The turning figure of a counter robot stands on this plate, which joins its bearing hub to frame, drive and shell. With the turning axis as datum and y to the rear, the hub below has a 44 mm pilot, a 68 mm flange, M3 threads at 30 mm radius on the diagonals and a 3 mm pin at (0, -30). Frame posts stand at (±22, -48) and (±52, 12), servo standoffs at (-20, 35), (-18, 49) and (42, 24), all with M3 threads. The shell's M3 screws come from below at 48 mm radius on the diagonals. A push on the head loads a post with up to 160 N lengthwise and 25 N across, 37 mm up. The plate is lowered past lugs 61 mm from the axis. Indoors, 30 a year.

Everything meets in one plane, so a flat disc does it: aluminium 5052, laser-cut and tumbled. The lugs at 61 mm set the radius to 60, which still leaves nearly 5 mm of metal outside the outermost holes.

Thickness follows from the posts. They stand up to 19 mm outside the hub's flange, so a push gives 160 x 19 + 25 x 37 = 3,965 N mm. On a strip 20 mm wide and 3 mm thick that is about 132 MPa, against some 190 at yield. At 2 mm it would be 297 MPa and the plate would bend for good.

The centre hole of 44.2 mm locates on the hub's pilot. Twelve holes of 3.4 mm serve hub screws, pin, posts and standoffs. The shell's screws need threads that a 3 mm sheet holds poorly, so four 4.2 mm holes take self-clinching M3 nuts.

CAD program (build123d, mm):

```python
"""Floor plate."""

import math
from build123d import *

CUT = Mode.SUBTRACT


def sin(degrees):
    return math.sin(math.radians(degrees))


def cos(degrees):
    return math.cos(math.radians(degrees))


def ring(radius, count, start=45):
    """Places evenly spaced on a bolt circle."""
    return [(radius * cos(start + 360 * k / count), radius * sin(start + 360 * k / count)) for k in range(count)]


def pairs(*points):
    """Each place and its mirror image."""
    return [(side * x, y) for x, y in points for side in (-1, 1)]


M3_CLEAR = 3.4
CLINCH_HOLE = 4.2
HUB_PILOT = 44
HUB_SCREWS, HUB_PIN = ring(30, 4), (0, -30)
FLOOR_T = 3
FLOOR_R = 60
SHELL_SCREWS = ring(48, 4)
STANDOFFS = [(-20, 35), (-18, 49), (42, 24)]
POSTS = pairs((22, -48), (52, 12))


def circles(d, points=((0, 0),), plane=Plane.XY):
    with BuildSketch(plane) as sketch:
        with Locations(*points):
            Circle(d / 2)
    return sketch.sketch


with BuildPart() as plate:
    extrude(circles(2 * FLOOR_R), amount=FLOOR_T)
    extrude(circles(HUB_PILOT + 0.2), amount=FLOOR_T, mode=CUT)
    extrude(circles(M3_CLEAR, [*HUB_SCREWS, HUB_PIN, *POSTS, *STANDOFFS]), amount=FLOOR_T, mode=CUT)
    extrude(circles(CLINCH_HOLE, SHELL_SCREWS), amount=FLOOR_T, mode=CUT)

result = plate.part
```
